The depth wheel of a hoe unit hangs on a 50 mm square leg that slides up and down by 80 mm. Design the part that guides this leg inside a folded steel upright, 108 mm wide inside. Three pivots cross the upright in front of the guide, at 24, 164 and 214 mm; their bosses leave 62 mm free from the inside of the upright's back. Measure down from the upright's top cap. The leg's upper end stands at 34 mm in its highest position and 114 mm in its lowest; a gusset on the leg's front rises to 279 mm. Through the upright's back come an M10 stop screw at 199 mm and a 12 mm sight hole at 169 mm; an M12 lock bolt with a weld nut comes from the right at 126 mm. The wheel pushes up with 3.2 kN, 139 mm ahead of the leg's axis. Dusty work; 300 a year.

A square leg wants a square sleeve. Stock tube of 60 × 60 × 4 has a 52 mm bore, which leaves 1 mm round the leg for tolerance and dirt, and it fits inside the upright: with its rear wall against the upright's back, it clears the pivots' bosses by 2 mm. It is S355, ordered with the weld bead inside removed, as a bead can be as high as the gap, then sawn to length and welded in.

Length is what keeps the leg from tipping. The wheel's push makes 3.2 × 0.139 = 445 N m. I run the tube from the cap down to 269 mm, 10 mm short of the gusset at its highest. With the leg right down, 155 mm are still engaged, and the side force at each end is about 445 / 0.155 = 2.9 kN.

The holes go through one wall each. At the back are a 10 mm hole, tapped with the upright for the stop screw, and the 12 mm sight hole. The right wall has a 14 mm hole under the weld nut, so that the lock bolt passes freely and presses on the leg.

CAD program (OpenSCAD, mm):

```openscad
// Guide. Its lower end, 269 mm below the top cap, is at z = 0, and z runs up; -Y is the back and +X the right.
//
// The heights named _Z count from a level 164 mm below the cap.

$fn = 96;

GUIDE_TUBE = [60, 60, 4, 7];  // width, height, wall, radius
SET_HOLE = 14;  // under a weld nut
UPRIGHT_Z = [-305, 164];
DEPTH_LOCK_Z = 38;
GUIDE_Z = -105;
STOP_Z = -35;
SIGHT_Z = -5;
SIGHT_D = 12;
BACK = [90, 0, 0];
RIGHT = [0, 90, 0];

module rounded_rectangle(width, height, radius) {
    offset(r = radius)
        square([width - 2 * radius, height - 2 * radius], center = true);
}

module tube(section) {
    width = section[0];
    height = section[1];
    wall = section[2];
    radius = section[3];
    difference() {
        rounded_rectangle(width, height, radius);
        rounded_rectangle(width - 2 * wall, height - 2 * wall, radius - wall);
    }
}

module bore(at, way, d, length) {
    translate(at)
        rotate(way)
            cylinder(d = d, h = length);
}

difference() {
    linear_extrude(UPRIGHT_Z[1] - GUIDE_Z)
        tube(GUIDE_TUBE);
    for (hole = [[STOP_Z, BACK, 10], [SIGHT_Z, BACK, SIGHT_D], [DEPTH_LOCK_Z, RIGHT, SET_HOLE]])
        bore([0, 0, hole[0] - GUIDE_Z], hole[1], hole[2], GUIDE_TUBE[1]);
}
```
